An underwater drone needs one propeller design for all its thrusters, 15,000 a year. It runs both ways, mostly ahead: anticlockwise, seen from its free end.

Heights count from the rotor's end face toward the free end. The rotor offers a spigot 25 across, from -4.7 to 0, on a 28 mm shoulder, and two M2.5 threads at x ±9.4, 9 deep. The duct's bore is 58.9 across at 0 and 59.4 at +13.7; beyond that a lip 59.0 across ends the duct at +16. In one thruster fixed spokes cross at +23.9.

The motor gives 0.11 N m continuously and 0.19 at peak, at 3,000 rpm. The drone should reach 2 m/s; allow for half of the pitch being lost in slip. Expect weed, sand, the odd stone, and sea water. Dealers replace it with a screwdriver.

At 50 turns a second, 2 m/s with half lost in slip asks for a pitch of 2/(0.5 x 50) = 80 mm. A diameter of 57 mm leaves about 1 mm to the duct at the tips. With a torque coefficient taken as 0.07 this needs 0.105 N m, within the motor's 0.11.

Polycarbonate takes knocks from stones. The three broad blades thin from about 2.5 mm at the hub to 1.7 mm at the tip. Seen along the axis they don't overlap, so two mould halves that part along the blades' edges can form them without slides. Under each blade the hub's draft is reversed to suit.

The hub is a hollow dome, 30 mm across with a 2.3 mm wall. It slips over the spigot, which centres it, and ends at +23, clear of the spokes. Two posts inside rest on the rotor's face. M2.5 x 20 screws seat at +15 in recesses and reach 5 mm into the threads.

CAD program (FreeCAD, mm):

```python
"""Propeller. Three blades on a hollow domed hub; seen from the dome it turns anticlockwise to drive ahead. The rotor's end face, the brief's height 0, lies at z = 33."""

import math
import FreeCAD as App
import Part
from FreeCAD import Vector

DRAFT = 0.6
BELL_END = 33
HUB_R, HUB_WALL, HUB_START, HUB_TOP, HUB_CROWN_R, HUB_KNUCKLE_R = 15, 2.3, 28.5, 56, 21, 7.5
HUB_DRAFT, HUB_SCREW_R, HUB_SEAT, HUB_RECESS_D = 1.2, 9.4, 48, 5.8
BLADE_R, BLADE_PITCH, BLADE_TRAIL, BLADE_EDGE, BLADE_ANGLES = 28.5, 80, 46, 0.9, (0, 120, 240)
BLADE_ROWS = [(13, 27, -55, 2.6), (21.5, -3, -48, 2.2), (30.5, -19, -45, 1.6)]  # radius, leading and trailing angle, thickness
UP = Vector(0, 0, 1)


def tan(angle):
    return math.tan(math.radians(angle))


def polar(radius, angle):
    return radius * math.cos(math.radians(angle)), radius * math.sin(math.radians(angle))


def turned(shape, angles):
    """Copies of a shape, turned about the propeller's axis."""
    return [shape.rotated(Vector(), UP, angle) for angle in angles]


def cone(x, y, z0, r0, z1, r1):
    """An upright, drafted pin or boss."""
    if z0 > z1:
        z0, r0, z1, r1 = z1, r1, z0, r0
    return Part.makeCone(r0, r1, z1 - z0, Vector(x, y, z0))


def drafted(x, y, z0, radius, z1, draft=DRAFT):
    """A pin that has this radius at z0 and widens toward z1."""
    return cone(x, y, z0, radius, z1, radius + abs(z1 - z0) * tan(draft))


def rib(start, end, width, tip, root, draft=DRAFT):
    """An upright rib between two points, as wide as given at its tip."""
    start, end = Vector(*start), Vector(*end)
    run, grow = end - start, 2 * abs(root - tip) * tan(draft)
    side = UP.cross(run).normalize()
    corners = [(-width / 2, tip), (width / 2, tip), ((width + grow) / 2, root), (-(width + grow) / 2, root)]
    points = [start + side * across + UP * z for across, z in corners]
    return Part.Face(Part.makePolygon(points + points[:1])).extrude(run)


def blade_chords():
    """For each row: the chord's start and direction in plan, its length in plan, the leading edge's height and the thickness."""
    for radius, lead, trail, thick in BLADE_ROWS:
        start, end = Vector(*polar(radius, lead)), Vector(*polar(radius, trail))
        way = (end - start).normalize()
        yield start, way, (end - start).Length, BLADE_TRAIL - BLADE_PITCH * (lead - trail) / 360, thick


def blade():
    sections = []
    for start, way, chord, lead, thick in blade_chords():
        middle, swell = (lead + BLADE_TRAIL) / 2, thick / 2 * math.hypot(1, (BLADE_TRAIL - lead) / chord)
        low, high = [
            [start + way * along + UP * z for along, z in (
                (0, lead + side * BLADE_EDGE / 2),
                (chord / 2, middle + side * swell),
                (chord, BLADE_TRAIL + side * BLADE_EDGE / 2),
            )]
            for side in (-1, 1)
        ]
        sections.append(Part.Wire([
            Part.Arc(*low).toShape(),
            Part.LineSegment(low[2], high[2]).toShape(),
            Part.Arc(high[2], high[1], high[0]).toShape(),
            Part.LineSegment(high[0], low[0]).toShape(),
        ]))
    vane = Part.makeLoft(sections, True, False, False, 8)
    return vane.common(drafted(0, 0, BLADE_TRAIL + 3, BLADE_R - 0.05, HUB_START - 5, 1))


def blade_shadow(land=0.5, lean=5):
    """All that lies under a blade's middle, with a land past both edges."""
    foot = HUB_START - 3
    sections = []
    for start, way, chord, lead, _ in blade_chords():
        rise = land * (BLADE_TRAIL - lead) / chord
        corners = [
            (-land, lead - rise),
            (-land - (lead - foot) * tan(lean), foot),
            (chord + land + (BLADE_TRAIL - foot) * tan(lean), foot),
            (chord + land, BLADE_TRAIL + rise),
        ]
        points = [start + way * along + UP * z for along, z in corners]
        sections.append(Part.makePolygon(points + points[:1]))
    return Part.makeLoft(sections, True, False, False, 8)


def hub_form(inset):
    """A drafted barrel under a dome, this far under the skin."""
    foot, crown, knuckle = HUB_R - inset, HUB_CROWN_R - inset, HUB_KNUCKLE_R - inset

    def around(centre, radius, angle):
        x, z = polar(radius, angle)
        return centre + Vector(x, 0, z)

    # The knuckle's arc touches both the drafted side and the crown
    middle = Vector(0, 0, HUB_TOP - HUB_CROWN_R)
    reach = (foot - (middle.z - HUB_START) * tan(HUB_DRAFT)) * math.cos(math.radians(HUB_DRAFT)) - knuckle
    turn = HUB_DRAFT + math.degrees(math.acos(reach / (crown - knuckle)))
    centre = around(middle, crown - knuckle, turn)

    base, rim = Vector(0, 0, HUB_START), Vector(foot, 0, HUB_START)
    shoulder, brow = around(centre, knuckle, HUB_DRAFT), around(centre, knuckle, turn)
    top = Vector(0, 0, HUB_TOP - inset)
    section = Part.Wire([
        Part.LineSegment(base, rim).toShape(),
        Part.LineSegment(rim, shoulder).toShape(),
        Part.Arc(shoulder, around(centre, knuckle, (HUB_DRAFT + turn) / 2), brow).toShape(),
        Part.Arc(brow, around(middle, crown, (turn + 90) / 2), top).toShape(),
        Part.LineSegment(top, base).toShape(),
    ])
    return Part.Face(section).revolve(Vector(), UP, 360)


screws, vane = (0, 180), blade()
x, y = HUB_SCREW_R, 0

# Under each blade the hub's draft is reversed; the cone's seam is turned away from the blade
skirt = drafted(0, 0, HUB_START - 1, HUB_R + 0.05, HUB_TOP, HUB_DRAFT).rotated(Vector(), UP, 180)
root = blade_shadow().common(skirt)

room = hub_form(HUB_WALL)
for post in (
    drafted(x, y, BELL_END, 2.6, 2 * HUB_SEAT),
    rib((x, y), (2 * x, y), 4, BELL_END + 0.5, 2 * HUB_SEAT),
    drafted(x, y, HUB_SEAT - 2, HUB_RECESS_D / 2 + 1.3, 2 * HUB_SEAT),
):
    room = room.cut(turned(post, screws))

propeller = hub_form(0)
for shape in (root, vane):
    propeller = propeller.multiFuse(turned(shape, BLADE_ANGLES))
propeller = propeller.cut(room)
propeller = propeller.cut(Part.makeCylinder(HUB_R + 5, HUB_START))
propeller = propeller.cut(turned(drafted(x, y, HUB_SEAT, HUB_RECESS_D / 2 - 0.1, HUB_TOP + 1, 1), screws))
propeller = propeller.cut(turned(cone(x, y, BELL_END - 1, 1.52, HUB_SEAT + 1, 1.35), screws))

result = propeller.removeSplitter()
Part.show(result)
```
